- Turns a toothed cam that racks a circuit breaker in and out. One gear sits at each end of a cross shaft, and one part must fit both ends.
- Datum: the side plate's inner face, with distances measured inboard.
- Cam: module 2, 80 teeth, 20 degrees, 4 mm thick, from 12.1 to 16.1 mm. Centre distance is 104 mm.
- Shaft: 15.94 mm diameter, with a 5 mm cross hole at 5.5 mm for a spring pin 22 mm long. A tooth must centre on the pin's axis, so that both cams stand alike.
- The gear also locates the shaft endways against the plate.
- Load: 600 N at the teeth, slow, by hand, through less than one turn.
- Greased, indoors. 6,000 a year.

A centre distance of 104 mm with 80 teeth of module 2 leaves 24 teeth for the gear. The number is even, so a tooth lies at both ends of the cross hole and the part can be turned round for the other side.

The teeth are 8 mm wide. They overlap the 4 mm cam by 1.6 and 2.4 mm, which absorbs endplay. Only 4 mm carries load: 600/(4 x 2 x 0.34) = 220 MPa at the root, which C45 takes without hardening.

A 26 mm hub runs on towards the plate and stops 0.2 mm short of it, so the two gears locate the shaft. The 5 mm hole goes through this hub, clear of the teeth, and the 22 mm pin stays below its surface.

The blank is turned and reamed to 16 mm from bar, hobbed, then cross drilled in line with a tooth.

The part in CadQuery (millimetres):

```python
"""Side gear.

x = 0 is the teeth's inboard face, 18.5 from the side plate's inner face, and +X runs outboard to the plate.
SIDE_X, INNER_X, GEAR_X and GEAR_PIN_X count from the breaker's middle.
"""

import math
import cadquery as cq


def polar(radius, angle):
    return radius * math.cos(math.radians(angle)), radius * math.sin(math.radians(angle))


PLATE = 3
SIDE_X = 165
INNER_X = SIDE_X - PLATE
GEAR_MODULE = 2
GEAR_TEETH = 24
CROSS_D = 16
GEAR_X = 143.5
GEAR_W = 8
GEAR_PIN_D = 5
GEAR_PIN_X = 156.5
HUB_D = 26


def gear(plane, module, teeth, first):
    """Involute teeth of 20 degrees, the first at that angle."""
    pitch_r = module * teeth / 2
    base_r, root_r, tip_r = pitch_r * math.cos(math.radians(20)), pitch_r - 1.25 * module, pitch_r + module

    def involute(r):
        pressure = math.acos(min(base_r / r, 1))
        return math.degrees(math.tan(pressure) - pressure)

    def flank(k, r, side):
        half = math.degrees((math.pi / 4 - 0.03) * module / pitch_r) + involute(pitch_r) - involute(r)
        return polar(r, first + 360 * k / teeth + side * half)

    outline = cq.Workplane(plane).moveTo(*flank(0, root_r, -1))
    for k in range(teeth):
        outline = (
            outline.lineTo(*flank(k, base_r, -1))
            .threePointArc(flank(k, pitch_r, -1), flank(k, tip_r, -1))
            .threePointArc(polar(tip_r, first + 360 * k / teeth), flank(k, tip_r, 1))
            .threePointArc(flank(k, pitch_r, 1), flank(k, base_r, 1))
            .lineTo(*flank(k, root_r, 1))
            .threePointArc(polar(root_r, first + 360 * (k + 0.5) / teeth), flank(k + 1, root_r, -1))
        )
    return outline.close()


hub = cq.Workplane("YZ", origin=(GEAR_W, 0, 0)).circle(HUB_D / 2).extrude(INNER_X - GEAR_X - 0.2 - GEAR_W)
bore = cq.Workplane("YZ").circle(CROSS_D / 2).extrude(20)
pin_hole = (
    cq.Workplane("XZ")
    .center(GEAR_PIN_X - GEAR_X, 0)
    .circle(GEAR_PIN_D / 2)
    .extrude(HUB_D, both=True)
)

wheel = gear("YZ", GEAR_MODULE, GEAR_TEETH, 0).extrude(GEAR_W).union(hub).cut(bore).cut(pin_hole)

result = wheel
```
